Inside a robot joint, one part must hold the motor's stator, the rotor's rear bearing and the brake on a common axis. The air gap between rotor and stator is only 0.5 mm. Datum z = 0 is the face of the front plate.

- The front plate's 85 mm pilot stands up to z = 4. Six M4 × 16 screws on a 100 mm circle, the first at 30°, hold part and plate (5 mm) to the reducer, and need 7 mm of thread there.
- The stator is 85 mm in diameter, from z = 5 to 45.
- The bearing, 42 × 7 mm, lies from z = 46.5 to 53.5. Its outer ring is clamped from the brake's side, by a spacer ring in the same seat that stands 1 mm out of it and centres the brake.
- The brake seats at z = 55.5, with three M3 screws on a 74 mm circle at 60°, 180° and 300°, reaching 6 mm in.
- The motor's lead, with a plug of 12 × 5.2 mm, leaves at 240°.

The part is slid in through a bore of 112 mm. Torque is 4.6 N m at most. We make 100 a year.

Concentricity decides the process. Stator bore and bearing seat are turned in 6061, and the same bore also fits over the front plate's pilot, so both rotor bearings refer to one diameter.

The bore is 85.06 mm, which leaves 0.03 mm a side for the stator's adhesive. A small step at z = 45 stops the stator. The wall round it is 3 mm; aluminium carries the motor's heat to the flange.

The flange is 110 mm across and 4 mm thick. With the 5 mm plate, a 16 mm screw keeps its 7 mm of thread.

The end wall is 10 mm thick. It holds the 42 mm bearing seat, a lip 1.5 mm wide against which the outer ring is clamped, and three M3 threads for the brake.

A milled window 16 mm wide at 240° runs out through the side, so the 12 mm plug passes without being taken off its lead. It lies midway between two brake screws. The part is anodised.

The model, in CadQuery:

```python
"""Motor cup L. The rear bearing's outer ring is clamped on its lip. The datum, the face of the front plate, is at z = 59 here."""

import cadquery as cq

CLEARANCE = {2: 2.4, 2.5: 2.9, 3: 3.4, 4: 4.5, 5: 5.5, 6: 6.6, 8: 9, 10: 11, 12: 13.5}
LEAD_IN = 0.5
BOND = 0.03
PRESS = 0.01
WASHER_ROOM = 1
BEARING_LIP = (1.5, 1)
MOTOR_LEADS = 240
MOTOR_WINDOW = 16

gear_end = 54
bearing = (30, 42, 7)
seal_h = 4
plate_t, cup_screw, cup_bolts, cup_r, stator_r, stator_h = 5, (4, 16, 6), 50, 45.5, 42.5, 40
brake_bolts = 37
winding = 34
gear_r = 55

front = gear_end - 3 + seal_h + WASHER_ROOM  # front bearing, which floats
cup_start = gear_end + plate_t
stator = front + bearing[2] + 1
stator_end = stator + stator_h
rear = stator_end + 1.5  # rear bearing, which locates the rotor
cup_end = rear + bearing[2] + 2
bearing_seat = bearing[1] / 2 + PRESS / 2  # H7: the outer rings slide
window_floor = stator_end - 0.5

bore, seat, flange = stator_r + BOND, bearing_seat, cup_start + plate_t - 1
lip, wall = seat - BEARING_LIP[0], rear - BEARING_LIP[1]

# A lathe section through (radius, z)
profile = [
    (bore, cup_start + LEAD_IN),
    (bore + LEAD_IN, cup_start),
    (gear_r, cup_start),
    (gear_r, flange - LEAD_IN),
    (gear_r - LEAD_IN, flange),
    (cup_r, flange),
    (cup_r, cup_end - LEAD_IN),
    (cup_r - LEAD_IN, cup_end),
    (seat + 0.3, cup_end),
    (seat, cup_end - 0.3),
    (seat, rear),
    (lip, rear),
    (lip, wall),
    (bore - 1, wall),
    (bore - 1, stator_end),
    (bore, stator_end),
]

cup = cq.Workplane("XZ").polyline(profile).close().revolve(360, (0, 0), (0, 1))

# cup screws, through the flange
cup = (
    cup.copyWorkplane(cq.Workplane("XY", origin=(0, 0, cup_start)))
    .polarArray(cup_bolts, 180 / cup_screw[2], 360, cup_screw[2])
    .circle(CLEARANCE[cup_screw[0]] / 2)
    .cutBlind(plate_t - 1)
)

# brake screws, through the rear wall
cup = (
    cup.copyWorkplane(cq.Workplane("XY", origin=(0, 0, wall)))
    .polarArray(brake_bolts, 60, 360, 3)
    .circle(3 / 2)
    .cutBlind(cup_end - wall)
)

# the motor's lead and plug go out here, behind the stator
cup = (
    cup.copyWorkplane(cq.Workplane("XY", origin=(0, 0, window_floor)))
    .transformed(rotate=(0, 0, MOTOR_LEADS))
    .center(winding - 2 + 25, 0)
    .slot2D(50, MOTOR_WINDOW)
    .cutBlind(cup_end)
)

result = cup
```
